Design the carrier for a small servo motor that turns a robot's forearm through a toothed belt. It must let the belt be tensioned. Yearly need: 200.

Positions are (x, y) in mm from the driven pulley's axis:
- The motor's nominal centre lies 62.27 mm out at 45°, at (44.03, 44.03). It needs 1.5 mm of travel each way along that line.
- Motor: 60 mm square flange, 50 mm pilot 3 mm high, four M5 screws on a 70 mm circle, at 45° to x and y. They come through the motor's flange from behind.
- Support: four posts with M5 threads in their ends, at (66, 5), (62, -18), (5, 66) and (-18, 62).
- The motor gives up to 1.9 N m on a pulley of 19.1 mm pitch radius, 12.5 mm in front of the carrier.
- Cables leave along the driven axis: keep 18 mm radius clear there.
- The housing allows 82 mm from the axis in x and y.

The belt pulls with 1.9 / 0.0191 = 100 N plus its tension, close to the plate. A flat plate is enough. I laser-cut it from 4.76 mm DC01, tap it and zinc-plate it. That thickness takes the whole 3 mm pilot and gives the M5 screws nearly one diameter of thread.

The motor hole is 50.2 mm. Four slots, 5.5 mm wide and with 3 mm between their end centres, lie at 45°, so the whole plate slides along the line of centres. The post screws sit outside the motor's square and can be reached with the motor in place.

Two arms reach to the posts. Between them the plate comes to a blunt, rounded corner toward the cables, because the fourth motor screw sits there, 27 mm from the axis. The corner ends 21 mm from the axis, and 19.7 mm when slid fully in.

The model, in CadQuery:

```python
"""Roll motor plate."""

import math
import cadquery as cq


def polar(r, angle):
    return r * math.cos(math.radians(angle)), r * math.sin(math.radians(angle))


THICK_T = 4.76
CLEAR = {3: 3.4, 4: 4.5, 5: 5.5, 6: 6.6, 8: 9, 10: 11, 14: 15.5, 20: 22}
# AC servo motor 200 V 200 W 0.64 N m, 6500 rpm at most, 60 frame, 24 V brake, absolute encoder
MOTOR_60 = {"pilot": 50, "pcd": 70, "screw": 5}
ROLL_CENTRES = 62.27
ROLL_POSTS = [(66, 5), (62, -18), (5, 66), (-18, 62)]
# A third number rounds its corner.
ROLL_PLATE_OUTLINE = [(77, 77, 8), (-28, 77, 8), (-28, 50, 6), (-2, 50), (14, 14, 20), (50, -2), (50, -28, 6), (77, -28, 8)]
SLOT_TRAVEL = 3

m = MOTOR_60
middle = polar(ROLL_CENTRES, 45)
slots = ROLL_POSTS
slant = 45

plate = cq.Workplane("XY").polyline([c[:2] for c in ROLL_PLATE_OUTLINE]).close().extrude(THICK_T)
for x, y, size in (c for c in ROLL_PLATE_OUTLINE if len(c) > 2):
    corner = cq.selectors.NearestToPointSelector((x, y, THICK_T / 2))
    plate = plate.edges("|Z").edges(corner).fillet(size)

plate = (
    plate.faces(">Z").workplane(origin=(*middle, 0))
    .hole(m["pilot"] + 0.2)
    .faces(">Z").workplane(origin=(*middle, 0))
    .polarArray(m["pcd"] / 2, 45, 360, 4)
    .hole(m["screw"])
)

width = CLEAR[m["screw"]]
plate = plate.cut(
    cq.Workplane("XY")
    .pushPoints(slots)
    .slot2D(SLOT_TRAVEL + width, width, slant)
    .extrude(THICK_T)
)

result = plate
```
